Two parallel rails carry the electronics case on our survey boat; please design the rail. 24 a year.

Take the front cross member's centreline as zero, aft positive. The rail lies on two 25 mm square cross members, at 0 and 290 mm. One M6 bolt ties it to the front member. The case is held by M6 bolts at 290 mm, passing on through the rear member, and at 562 mm, where there is only the rail, with the nut beneath it.

The filled case weighs 18 kg, its centre at 392 mm; allow 3 g. Bolt heads stand 12 mm above the cross members under the case floor, and the floor must clear them. Spray and sun.

The rail is a beam whose last bolt sits 272 mm behind the rear member. At 3 g the case weighs 530 N. The aft bolts take 102/272 of that, 99 N on each rail, which makes 27 N m at the rear member.

I use 25 x 25 x 3 tube in 6061-T6, sawn to 605 mm. At the drilled section over the rear member its modulus is about 1,150 mm³, so the stress is 24 MPa. Its height leaves 13 mm between the bolt heads and the case floor.

The three bolts would dent a hollow tube, so each gets a 10 mm sleeve inside. One wall is drilled 10.2 mm to let the sleeve in and the other 6.6 mm for the bolt. The large hole is on top at 0 and 290, and underneath at 562, where the nut is.

CAD program (build123d, mm):

```python
"""Stand rail, along x: aft is +x, up is +z. The front cross member's centreline, zero in the brief, is at x = -162."""

from build123d import *

SIDES = (-1, 1)  # starboard, port
M6_CLEAR = 6.6
TUBE, TUBE_WALL, TUBE_R = 25, 3, 2
FRONT_Y = -162
REAR_Y = 128
SLEEVE_D = 10
SLEEVE_PLAY = 0.2
STAND_X, STAND_Y0, STAND_Y1 = 178, -175, 430
CASE_Y = 230
CASE_BOLTS = [(k * STAND_X, y) for y in (REAR_Y - CASE_Y, 170) for k in SIDES]
LOW = (Align.CENTER, Align.CENTER, Align.MIN)
CUT = Mode.SUBTRACT


def post(d, z0, z1, spots=((0, 0),), mode=Mode.ADD):
    """Round bosses or holes along z, at spots (x, y)."""
    with Locations(*[(x, y, z0) for x, y in spots]):
        Cylinder(d / 2, z1 - z0, align=LOW, mode=mode)


SLEEVE_ON_TOP, SLEEVE_BELOW = (SLEEVE_D + SLEEVE_PLAY, M6_CLEAR), (M6_CLEAR, SLEEVE_D + SLEEVE_PLAY)
STAND_HOLES = [(FRONT_Y, *SLEEVE_ON_TOP), (REAR_Y, *SLEEVE_ON_TOP), (CASE_Y + CASE_BOLTS[-1][1], *SLEEVE_BELOW)]
x0 = STAND_Y0
x1 = STAND_Y1
holes = STAND_HOLES
w = TUBE
h = TUBE
wall = TUBE_WALL

with BuildPart() as tube:
    with BuildSketch(Plane.YZ.offset(x0)):
        RectangleRounded(w, h, TUBE_R)
        Rectangle(w - 2 * wall, h - 2 * wall, mode=CUT)
    extrude(amount=x1 - x0)
    for x, top, bottom in holes:
        post(top, 0, h, [(x, 0)], CUT)
        post(bottom, -h, 0, [(x, 0)], CUT)

result = tube.part
```
